The fork at the end of a robot's forearm carries the tilting tool head and its gears. Origin: tilt axis on the forearm's centreline; x forward, y left, z up.

- Forearm end face at x −195, with M10 threads at y ±26, z ±53 and 6 mm dowel holes at y 0, z ±52.
- Two pinion shafts along x at y ±64, z 25. Each has a 47 mm bearing (x −150 to −128) and a 30 mm one (x −92 to −69).
- Their 136 mm wheels turn about y, outboard on each side.
- The shafts are driven from behind: two 77.5 mm gears on the centreline each turn a 65 mm gear on one shaft, with all teeth between x −189 and −159.
- A 67 mm keeper behind each 47 mm bearing is held by four M5 on a 57 mm circle.
- The head, 82 mm wide, swings ±120° between the sides. Its journals run in seals of 110 mm outside diameter, 7 mm wide.
- Covers seat at y ±90, with 140 mm spigots and eight M4 on a 150 mm circle.
- Load 60 kg, 255 mm from the tilt axis; drive peak 400 Nm.
- Oil inside, coolant outside.
- Each kilogram costs about 17 Nm at the shoulder.
- 1,500 a year.

Weight is dear this far out, and the shape is hollow with many bores, so the fork is a cored sand casting in A356, machined from behind, from both sides and through the throat.

The throat is 86 mm wide, which leaves the head 2 mm on each side. The wheel rooms are bored to 140 mm. They clear the wheels by 2 mm and take the covers' spigots. Cheeks of 82 mm radius at the centre, with 1° of draft, leave a wall round them of 11.1 mm at the floor and 10.4 mm at the covers, and the M4 threads lie in that wall. Between throat and wheel room, 8.5 mm of metal holds each seal.

Warm aluminium grows away from steel bearings, so their seats are tight: 46.98 mm and 29.97 mm. The larger bearing stands 0.4 mm proud, so that a keeper can clamp it.

Four M10 screws enter from the throat and grip 40 mm of metal. The load's 265 Nm at the rear face, over the closer screw spacing of 52 mm, pulls about 5.1 kN on a pair. Two dowels set the position.

The part in CadQuery (millimetres):

```python
"""Wrist fork."""

import math
import cadquery as cq

X, Y, Z = cq.Vector(1, 0, 0), cq.Vector(0, 1, 0), cq.Vector(0, 0, 1)
FOREARM = 960
LEAD_IN = 0.5
PRESS = 0.02
STOCK = 3
DRAFT = 1
PITCH = {4: 0.7, 5: 0.8, 8: 1.25}
CLEAR = {10: 11}
PLUG = {10: (1, 14, 3, 8)}  # DIN 908: pitch, collar, its height, length
BEARINGS = {"3303": (17, 47, 22.2)}  # bore, outside, width
SEALS = {"Axis 5 seal": (90, 110, 7)}  # shaft, bore, width
SHAFT_GEAR, SIDE_GEAR = (1.25, 60), (1.25, 50)  # module, teeth
HYPOID_OFFSET = 25
WRIST_FACE = 765
FORK_HALF, FORK_HIGH, FORK_BEVEL, FORK_GAP, FORK_THROAT, FORK_R, FORK_SIDE = 104, 69, (32, 24), 43, -118, 82, 90
POCKET_X = -150
WHEEL_ROOM = 140
WHEEL_FLOOR = 51.5
WRIST_COVER_RING = (4, 150, 8)
WRIST_SCREWS, WRIST_GRIP = (26, 53), 40
KEEPER_RING = (5, 57, 4)
ZERO_MARK = (3, 5)  # a hole on each side of every joint; a gauge with two pins enters the pair at the axis's zero
FORK_REAR = WRIST_FACE - FOREARM


def centres(a, b):
    module, teeth = a
    return module * (teeth + b[1]) / 2


def tip(gear):
    module, teeth = gear
    return round(module * (teeth + 2), 2)


def polar(r, angle):
    return r * math.cos(math.radians(angle)), r * math.sin(math.radians(angle))


SIDE_RISE = math.degrees(math.asin(HYPOID_OFFSET / centres(SHAFT_GEAR, SIDE_GEAR)))
SIDE_ANGLE = {5: 180 - SIDE_RISE, 6: SIDE_RISE}
SIDE_AT = {n: polar(centres(SHAFT_GEAR, SIDE_GEAR), angle) for n, angle in SIDE_ANGLE.items()}


def facing(way, at=(0, 0, 0)):
    """The plane through a point that looks along an axis."""
    return cq.Plane(at, Y if abs(way.x) > 0.5 else X, way)


def ring(way, at, screws, phase=0):
    """The points of a ring of screws (thread, circle, count)."""
    _, circle, count = screws
    return [facing(way, at).toWorldCoords(polar(circle / 2, phase + 360 * k / count)) for k in range(count)]


def corners(points):
    """The circles that round the corners (u, v, radius) of an anticlockwise polygon."""
    circles = []
    for before, (u, v, r), after in zip(points[-1:] + points[:-1], points, points[1:] + points[:1]):
        a = (cq.Vector(u, v) - cq.Vector(*before[:2])).normalized()
        b = (cq.Vector(*after[:2]) - cq.Vector(u, v)).normalized()
        centre = cq.Vector(u, v) + Z.cross(a + b) * (r / (1 + a.dot(b)))
        circles.append((centre.x, centre.y, r))
    return circles


def belt(plane, circles, inset=0):
    """The outline of a belt laid anticlockwise round circles (u, v, radius)."""
    wheels = [(cq.Vector(u, v), r - inset) for u, v, r in circles]
    spans = []
    for (a, ra), (b, rb) in zip(wheels, wheels[1:] + wheels[:1]):
        way, lean = (b - a).normalized(), (ra - rb) / (b - a).Length
        out = way * lean + way.cross(Z) * math.sqrt(1 - lean * lean)
        spans.append((a + out * ra, b + out * rb))
    start = spans[0][0]
    outline = cq.Workplane(plane).moveTo(start.x, start.y)
    for (_, b), (c, _) in zip(spans, spans[1:] + spans[:1]):
        outline = outline.lineTo(b.x, b.y).tangentArcPoint((c.x, c.y), relative=False)
    return outline.close()


def stack(circles, levels):
    """An outline (x, z) carried along Y through levels (place on the axis, inset)."""
    wires = [belt(facing(-Y, Y * at), circles, inset).val() for at, inset in levels]
    return cq.Workplane(obj=cq.Solid.makeLoft(wires, True))


def rod(way, at, d, length):
    return cq.Workplane(facing(way, at)).circle(d / 2).extrude(length)


def revolved(section, way, points):
    """A section (radius, height) turned about an axis through each of the points."""
    tool = cq.Workplane("XZ").polyline(section).close().revolve(360, (0, 0, 0), (0, 1, 0)).val()
    return cq.Workplane().newObject([tool.moved(cq.Location(facing(way, p))) for p in points])


def faced(way, points, d, above=STOCK + 2):
    return revolved([(0, 0), (d / 2, 0), (d / 2, above), (0, above)], way, points)


def seat(way, points, d, depth, fit=True):
    r = d / 2
    wall = [(r, -LEAD_IN), (r + LEAD_IN, 0)] if fit else [(r, 0)]
    return revolved([(0, -depth), (r, -depth), *wall, (0, 0)], way, points)


def point_length(d):
    return 0.3 * d


def drilled(way, points, d, depth):
    return revolved([(0, -depth - point_length(d)), (d / 2, -depth), (d / 2, 0), (0, 0)], way, points)


def tap_drill(d, depth, pitch):
    """Diameter and depth of the hole under a thread."""
    return round(d - pitch + 0.01, 1), depth + 2 * pitch


def tapped(way, points, d, depth, pitch=None):
    core, deep = tap_drill(d, depth, pitch or PITCH[d])
    section = [(0, -deep - point_length(core)), (core / 2, -deep), (core / 2, -depth), (d / 2, -depth), (d / 2, 0), (0, 0)]
    return revolved(section, way, points)


def on_rim(points, x):
    return [cq.Vector(x, *p) for p in points]


WRIST_BOLTS = [(u * WRIST_SCREWS[0], v * WRIST_SCREWS[1]) for u, v in ((1, 1), (-1, 1), (-1, -1), (1, -1))]
WRIST_DOWELS = [(0, 52), (0, -52)]


def wrist_section(x, half=FORK_HALF, high=FORK_HIGH, bevel=FORK_BEVEL, radius=12):
    quarter = [(half, high - bevel[1]), (half - bevel[0], high - 0.02 * (half - bevel[0]))]
    points = quarter + [(0, high)] + [(-y, z) for y, z in quarter[::-1]]
    return belt(facing(X, X * x), corners([(side * y, side * z, radius) for side in (1, -1) for y, z in points]))


PINION_X, SEAL_CORE = -69, 102
THRUST_X = POCKET_X + BEARINGS["3303"][2]
KEEPER_NIP = 0.4  # each thrust bearing stands so far proud of its seat, so that the keeper bears on the ring alone
POCKET_FLOOR = POCKET_X + KEEPER_NIP
FORK_PLUGS = {side: [cq.Vector(-104, side * (FORK_HALF + 2), z) for z in (-26, 26)] for side in (1, -1)}
KEEPER_SCREWS = {n: ring(-X, (POCKET_FLOOR, *at), KEEPER_RING, 45) for n, at in SIDE_AT.items()}
BEVEL_WAY = cq.Vector(0, FORK_BEVEL[1], -FORK_BEVEL[0]).normalized()


def fork_outside():
    cheek = [(0, 0, FORK_R), (-100, 36, 28), (-100, -36, 28)]
    end = FORK_SIDE + STOCK
    end_r = FORK_R - end * math.tan(math.radians(DRAFT))
    disc = (
        cq.Workplane("XY")
        .polyline([(0, -end), (end_r, -end), (FORK_R, 0), (end_r, end), (0, end)])
        .close()
        .revolve(360, (0, 0, 0), (0, 1, 0))
    )
    low, high = FORK_HALF - 6, FORK_HALF + 4
    plug_pad = (
        stack([(p.x, p.z, 15) for p in FORK_PLUGS[1]], [(low, 0), (high, (high - low) * math.tan(math.radians(8)))])
        .faces(">Y").edges().fillet(2)
    )
    return (
        wrist_section(FORK_REAR).extrude(-20 - FORK_REAR)
        .union(disc)
        .union(stack(cheek, [(-88, 16), (-70, 2), (0, 0.8), (70, 2), (88, 16)]))
        .union(plug_pad)
        .union(plug_pad.mirror("XZ"))
    )


def fork_room():
    room = (
        cq.Workplane("XY")
        .box(120 - FORK_THROAT, 2 * FORK_GAP, 200)
        .edges("|Z").fillet(10)
        .translate(((120 + FORK_THROAT) / 2, 0, 0))
        .union(rod(Y, (0, -115, 0), SEAL_CORE, 230))
        .union(rod(-X, X * (POCKET_X - STOCK), 76, 65))
    )
    for side, (y, z) in zip((-1, 1), SIDE_AT.values()):
        oil_room = (
            cq.Workplane("XY")
            .box(26, 39, 90)
            .edges("|Y").fillet(12)
            .faces("|Y").edges().fillet(5)
            .translate((-109, side * 70.5, 3))
        )
        room = (
            room.union(oil_room)
            .union(rod(-X, (POCKET_X - STOCK, y, z), 63, 65))
            .union(rod(-X, (0, y, z), 22, 180))
            .union(rod(-X, (0, side * 72, -z), 22, 110))
            .union(rod(Y * side, Y * (side * (WHEEL_FLOOR + STOCK)), WHEEL_ROOM - 2 * STOCK, 60))
        )
    return room


part = fork_outside().cut(fork_room())

# gear pockets and bearing seats
part = (
    part.cut(seat(-X, [X * FORK_REAR], tip(SHAFT_GEAR) + 4.5, POCKET_FLOOR - FORK_REAR, fit=False))
    .cut(seat(-X, on_rim(SIDE_AT.values(), FORK_REAR), tip(SIDE_GEAR) + 4, POCKET_FLOOR - FORK_REAR, fit=False))
    .cut(seat(-X, on_rim(SIDE_AT.values(), POCKET_FLOOR), 47 - PRESS, THRUST_X - POCKET_FLOOR))
    .cut(seat(-X, on_rim(SIDE_AT.values(), THRUST_X), 29.97, PINION_X - THRUST_X))
    .cut(seat(-X, on_rim(SIDE_AT.values(), PINION_X), 27, 12, fit=False))
)

# wrist screws, dowels and screw heads
part = (
    part.cut(drilled(-X, on_rim(WRIST_BOLTS, FORK_REAR), CLEAR[10], WRIST_GRIP + 2))
    .cut(drilled(-X, on_rim(WRIST_DOWELS, FORK_REAR), 6, 12))
    .cut(seat(X, on_rim(WRIST_BOLTS, FORK_THROAT + 2), 19, FORK_THROAT + 2 - FORK_REAR - WRIST_GRIP, fit=False))
)

for side in (-1, 1):
    way = Y * side
    # cover face, wheel room, seal seat and cover screws
    part = (
        part.cut(faced(way, [way * FORK_SIDE], 2 * FORK_R + 4, 18))
        .cut(seat(way, [way * FORK_SIDE], WHEEL_ROOM, FORK_SIDE - WHEEL_FLOOR))
        .cut(seat(way, [way * WHEEL_FLOOR], SEALS["Axis 5 seal"][1], 10))
        .cut(tapped(way, ring(way, way * FORK_SIDE, WRIST_COVER_RING), 4, 14))
    )
    # oil plugs and oil ways
    part = (
        part.cut(faced(way, FORK_PLUGS[side], 18))
        .cut(tapped(way, FORK_PLUGS[side], 10, 10, PLUG[10][0]))
        .cut(drilled(way, FORK_PLUGS[side], 6, 18))
    )

# keeper screws, dress thread and zero mark
part = (
    part.cut(tapped(-X, KEEPER_SCREWS[5] + KEEPER_SCREWS[6], 5, 13))
    .cut(tapped(BEVEL_WAY, [cq.Vector(-111, 90, -55) + BEVEL_WAY], 8, 8))
    .cut(drilled(Z, [cq.Vector(0, -FORK_GAP - 5, FORK_R - 1) + Z], *ZERO_MARK))
)

result = part
```
